Job: hold the fixed end of a ball screw between two parallel bars. The screw moves a baggage platform sideways in a driverless vehicle.

Datum: the screw's axis.

- Bars: inner faces 87.5 to either side, 50 high, centred on the axis. On top they carry the platform's two guide rails; this yoke and two others of the same width hold them apart. Each has two 6.6 holes, 9 above and 9 below the axis, for M6 screws that reach 15 past the inner face.
- Bearing unit: 52 square flange with a 40 mm boss, 17 long, that enters the yoke. Its four M5 screws lie on a 50 mm circle, at 45° to the bars, and reach 10 past the flange.
- The platform passes 53 above the axis.
- Thrust along the screw: 1,000 N at peak, both ways.
- Damp air, no direct rain.
- 60 a year.

At 60 a year a plate cut by laser and drilled in a jig beats a milled bracket. I take 12 mm 6061-T6: the M5 screws get their 10 mm of thread, and an M6 thread in the plate's edge keeps 3 mm of metal on either side.

The plate is 175 mm wide and fits between the bars. It also sets how far apart the guide rails stand, and they bind if that varies by more than about 0.02 mm; a laser holds some 0.2 mm. So the ends are cut 1 mm over, and the three yokes of a vehicle are milled to width in one clamping before their ends are drilled. The plate's ends are 50 mm high like the bars, with two M6 threads each, 17 mm deep. Towards the middle it grows to 70 mm, because the 40.5 mm bore would leave under 5 mm above and below in a 50 mm plate; now it leaves nearly 15. The top is still 18 mm under the platform.

Thrust bends it like a beam: 1,000 x 175 / 4 = 44 N m. Beside the bore 29.5 x 12 mm remains, so the stress is about 62 MPa, a quarter of yield. Anodising keeps the damp off.

The part in build123d (millimetres):

```python
"""Support yoke, drawn lying flat: the screw's axis is z, x runs from bar to bar, and y is up. The bearing unit's flange sits on z = 12."""

import math
from build123d import *

SIDES = (1, -1)  # toward one bar and the other


def circle_of(pcd, count, start=0):
    return [(pcd / 2 * math.cos(a), pcd / 2 * math.sin(a)) for a in (math.radians(start + 360 * k / count) for k in range(count))]


PLATFORM_Y = 525
TOP_T = 12
SUPPORT_HOLES = circle_of(50, 4, 45)
BAR = (25, 50)
BAR_Y = (PLATFORM_Y - 100, PLATFORM_Y + 100)
YOKE_H = 70
YOKE_HOLE_Z = (-9, 9)
CUT = Mode.SUBTRACT
PITCH = {3: 0.5, 4: 0.7, 5: 0.8, 6: 1, 8: 1.25, 10: 1.5, 12: 1.75, 16: 2}
TAP_DRILL = {3: 2.5, 4: 3.3, 5: 4.2, 6: 5, 8: 6.8, 10: 8.5, 12: 10.2, 16: 14}


def legs(points, k):
    """Unit vectors into and out of corner k, and the angle by which the line turns left there."""
    a, b, c = (Vector(*points[(k + i) % len(points)][:2]) for i in (-1, 0, 1))
    into, out = (b - a).normalized(), (c - b).normalized()
    return into, out, math.atan2(into.cross(out).Z, into.dot(out))


def outline(points):
    """The face within corners (u, v) or (u, v, radius)."""
    corners = []
    for k, p in enumerate(points):
        into, out, turn = legs(points, k)
        at, r = Vector(*p[:2]), p[2] if len(p) > 2 else 0
        run = r * math.tan(abs(turn) / 2)
        middle = at + (out - into).normalized() * (r / math.cos(turn / 2) - r) if run else None
        corners.append((at - into * run, middle, at + out * run))
    edges = []
    for (start, middle, end), after in zip(corners, corners[1:] + corners[:1]):
        if middle:
            edges.append(Edge.make_three_point_arc(start, middle, end))
        if (after[0] - end).length > 1e-6:
            edges.append(Edge.make_line(end, after[0]))
    return Face(Wire(edges))


def slab(points, low, high, plane=Plane.XY, mode=Mode.ADD):
    extrude(plane.offset(low) * outline(points), high - low, dir=plane.z_dir, mode=mode)


def rods(d, spots, low, high, plane=Plane.XY, mode=Mode.ADD):
    add([Solid.make_cylinder(d / 2, high - low, Plane(plane.from_local_coords((u, v, low)), z_dir=plane.z_dir)) for u, v in spots], mode=mode)


def holes(d, spots, low=-3000, high=3000, plane=Plane.XY):
    rods(d, spots, low, high, plane, CUT)


def tapped(d, spots, face, depth, plane=Plane.XY):
    """Blind threads from face, as deep as depth (negative: against the plane's normal), with the tap drill's run-on."""
    holes(d, spots, *sorted((face, face + depth)), plane)
    holes(TAP_DRILL[d], spots, *sorted((face, face + depth + math.copysign(3 * PITCH[d], depth))), plane)


bore = 40.5
d = 5
spots = SUPPORT_HOLES

half = (BAR_Y[1] - BAR_Y[0] - BAR[0]) / 2
with BuildPart() as plate:
    side = [(half - 30, -YOKE_H / 2, 10), (half, -BAR[1] / 2), (half, BAR[1] / 2), (half - 30, YOKE_H / 2, 10)]
    slab(side + [(-p[0], -p[1], *p[2:]) for p in side], 0, TOP_T)
    holes(bore, [(0, 0)])
    if spots:
        holes(d, spots)
    for s in SIDES:
        tapped(6, [(v, TOP_T / 2) for v in YOKE_HOLE_Z], s * half, -s * 17, Plane.YZ)

result = plate.part
```
